Under each rear motor of a spraying drone hangs a spray head on a tubular stalk, and this piece joins the stalk to the motor's mount; 600 are needed a year. Take the mount's flat underside as the datum: it is 22 mm wide, is split lengthways by a 2 mm slit (its halves are clamped on the arm's tube before this piece goes on), has a 16 mm hole on the axis and four M4 threads, 9 mm deep, at 18 mm along and 6 mm across from that axis, and the stalk, 25 mm outside and 22 mm inside, starts 6 mm below it on the same axis. An 8 mm hose and a 4 mm lead pass down the middle, the hanging parts weigh about 0.35 kg and see 2 g with rotor vibration, and spray reaches every surface.

The load is only 0.35 × 2 × 9.81 = 7 N, so holding the stalk square matters more than strength. I bond the stalk into a 25.1 mm socket, 18 mm deep, which ends at a shoulder 6 mm below the mount. The 18 mm hole above the shoulder passes hose and lead.

The piece is 24 mm high and 52 mm across, turned from 6061-T6 bar in two chuckings and anodised against the spray. The top is reduced to 48 mm.

Screws have to come from below, beside the stalk. Counterbores 8 mm wide and 16 mm deep leave 8 mm of metal under the heads, so M4 × 16 screws reach 8 mm into the 9 mm threads. The screws sit 19 mm from the axis. That leaves 2.4 mm between counterbore and socket, and 3 mm to the outside, less at the ends: 2 mm at the lower chamfer, and 1.4 mm between the edge of the counterbore's floor and the foot of the 48 mm top. For a load of 7 N that is enough.

The model, in FreeCAD:

```python
"""Nozzle bracket. z points up from the axis of the arm's tube, so the mount's underside is at z = -42; x runs along the mount."""

import FreeCAD as App
import Part
from FreeCAD import Vector

Z = Vector(0, 0, 1)
CLEAR = {3: 3.4, 4: 4.5, 5: 5.5, 6: 6.6, 8: 9}  # ISO 273 medium
EAR_BOTTOM = -42
NOZZLE_SCREWS = [(x, y) for x in (18, -18) for y in (6, -6)]
STALK_D = 25
STALK_Z = (-164, -48)


def turn(profile):
    """Revolves a half section (radius, z) about z."""
    points = [Vector(r, 0, z) for r, z in profile]
    section = Part.Face(Part.makePolygon(points + points[:1]))
    return section.revolve(Vector(0, 0, 0), Z, 360)


STALK_SEAT = STALK_D / 2 + 0.05
NOZZLE_BRACKET = [(9, EAR_BOTTOM), (9, STALK_Z[1]), (STALK_SEAT, STALK_Z[1]), (STALK_SEAT, -65.5), (STALK_SEAT + 0.5, -66), (25, -66), (26, -65), (26, -51), (24, -49), (24, EAR_BOTTOM)]
BRACKET_SINK = 16
BRACKET_HOLES = []
for x, y in NOZZLE_SCREWS:
    at = Vector(x, y, -66)
    BRACKET_HOLES.append(Part.makeCylinder(CLEAR[4] / 2, 66 + EAR_BOTTOM, at))
    BRACKET_HOLES.append(Part.makeCylinder(8 / 2, BRACKET_SINK, at))

bracket = turn(NOZZLE_BRACKET)
for hole in BRACKET_HOLES:
    bracket = bracket.cut(hole)

result = bracket
Part.show(result)
```
